A servo motor's shaft seal has to go in after the circlip behind it, so it needs a carrier of its own that is fitted last, from the front. The carrier also forms the visible end of the motor's pilot, and should stay presentable in oil mist and splashes.

Take the floor of the flange's recess as zero, forward positive. The recess is 47.5 mm wide and 1.5 mm deep, with a 30 mm bore through its floor. The flange is aluminium, and its 50 mm register ends level with the recess's rim. The finished pilot must end at +2.5 mm and may nowhere exceed the register's diameter. The seal is 15 × 25 × 4 mm. The shaft is 15 mm here and turns at up to 4,000 rpm. Its circlip starts at −4.5 mm. There is no outside load beyond fitting. Quantity: 20,000 a year.

The seal must run true to the shaft, so the hub and the seal's seat are turned in one chucking from 6061 bar. Black anodising resists corrosion and hides oil stains.

The hub is 30.07 mm, a press fit of 0.07 mm in the bore, and 4 mm long like the seal. It ends 0.5 mm before the circlip. Between hub and seal remain 2.5 mm of wall.

A shoulder 46.5 mm across seats on the recess's floor and sets the depth. In front of it a disc of 49 mm, 0.9 mm thick, covers the recess and most of the register's rim. It clears that rim by 0.1 mm, so that the shoulder always seats first. Being 1 mm smaller than the register, it never touches the machine's bore.

The mouth is 16 mm, which leaves 0.5 mm round the shaft and shields the lip from direct splashes. Lead-in chamfers help both presses.

The part in FreeCAD (millimetres):

```python
"""Seal carrier. Its hub holds the lip seal, and is pressed into the flange until its shoulder, z = 0, seats in the recess."""

import FreeCAD as App
import Part
from FreeCAD import Vector

PILOT_H = 3
DISC_D, DISC_T = 49, 0.9  # the seal carrier's disc is the pilot's whole face
RECESS_D, RECESS_Z = 47.5, 0.5  # under the disc; PILOT_H and RECESS_Z count from the flange's mounting face, 0.5 behind the recess's floor
CARRIER_BORE = 30
CARRIER_TIGHT = 0.07
SEAL_OD = 25
SEAL_W = 4
SEAL_MOUTH = 16


def turned(corners):
    """The round body whose section has the corners (r, z), revolved about z."""
    points = [Vector(r, 0, z) for r, z in corners]
    face = Part.Face(Part.makePolygon(points + points[:1]))
    return face.revolve(Vector(0, 0, 0), Vector(0, 0, 1), 360)


CARRIER_T, CARRIER_HUB = PILOT_H - RECESS_Z, (CARRIER_BORE + CARRIER_TIGHT) / 2
CARRIER_OUTSIDE = [(CARRIER_HUB - 0.3, -SEAL_W), (CARRIER_HUB, 0.6 - SEAL_W), (CARRIER_HUB, 0), (RECESS_D / 2 - 0.5, 0), (RECESS_D / 2 - 0.5, CARRIER_T - DISC_T),
                   (DISC_D / 2, CARRIER_T - DISC_T), (DISC_D / 2, CARRIER_T - 0.3), (DISC_D / 2 - 0.3, CARRIER_T)]
CARRIER_INSIDE = [(SEAL_OD / 2 + 0.3, -SEAL_W), (SEAL_OD / 2, 0.8 - SEAL_W), (SEAL_OD / 2, 0), (SEAL_MOUTH / 2, 0), (SEAL_MOUTH / 2, CARRIER_T)]

result = turned(CARRIER_OUTSIDE + CARRIER_INSIDE[::-1])
Part.show(result)
```
